- Purpose: keep the stray field of a motor away from the magnetic encoders behind it, inside a robot joint. It does not move and carries no load but clamping.
- Datum: the step in the housing that it lies on, z = 0, rearward positive. The step reaches from 50 to 60 mm across, inside a 60 mm bore.
- A bearing carrier clamps it from behind. The carrier's 32 mm hub passes forward through the middle.
- Four M2.5 screws pass at radius 27.5, from 22.5 degrees, and a 2 mm dowel at 135 degrees.
- Five motor leads pass at 0 degrees, in a strip 14 mm wide from radius 22 outward.
- Motor coils end at z = -1.
- It may take up to 1 mm of length. Indoors, dry. 1,500 a year.

Only a ferromagnetic sheet draws in a steady field, so this is soft steel DC01. At 0.5 mm it takes half of the length allowed. Zinc plating keeps it from rusting.

The outline is flat and has no close fits, which suits laser cutting without any tool. It is 59.6 mm across in the 60 mm bore, and its 32.4 mm hole clears the carrier's hub by 0.2 mm all round.

Screws and dowel pass through notches open to the rim, 2.9 and 2.4 mm wide. The plate then drops over the dowel without having to match five closed holes. The lead notch is 14 mm wide with 2.2 mm corner radii, and also opens to the rim.

The part in CadQuery (millimetres):

```python
"""Shield plate."""

import cadquery as cq

EDGE = 0.2
CLEARANCE = {2: 2.2, 2.5: 2.7, 3: 3.2}  # ISO 273, fine
SHIELD_D, SHIELD_BORE, SHIELD_T = 59.6, 32.4, 0.5
CARRIER_R = 27.5
CARRIER_SCREWS, CARRIER_DOWEL = (CARRIER_R, 4, 22.5), (CARRIER_R, 1, 135)
LEAD_NOTCH_X, LEAD_NOTCH_W, LEAD_NOTCH_R = 22, 14, 2.2


def rim_notches(circle, width):
    """Round-ended notches from a bolt circle out through the rim."""
    radius, count, start = circle
    return (
        cq.Workplane("XY")
        .polarArray(radius + width / 2, start, 360, count)
        .slot2D(2 * width, width)
        .extrude(SHIELD_T)
    )


def lead_notch():
    """The way of the motor's leads through shield and carrier."""
    return (
        cq.Workplane("XY", origin=(LEAD_NOTCH_X, 0, 0))
        .box(LEAD_NOTCH_W, LEAD_NOTCH_W, SHIELD_T, centered=(False, True, False))
        .edges("|Z")
        .fillet(LEAD_NOTCH_R)
    )


shield = (
    cq.Workplane("XY")
    .circle(SHIELD_D / 2)
    .circle(SHIELD_BORE / 2)
    .extrude(SHIELD_T)
    .cut(lead_notch())
    .cut(rim_notches(CARRIER_SCREWS, CLEARANCE[2.5] + EDGE))
    .cut(rim_notches(CARRIER_DOWEL, CLEARANCE[2] + EDGE))
)

result = shield
```
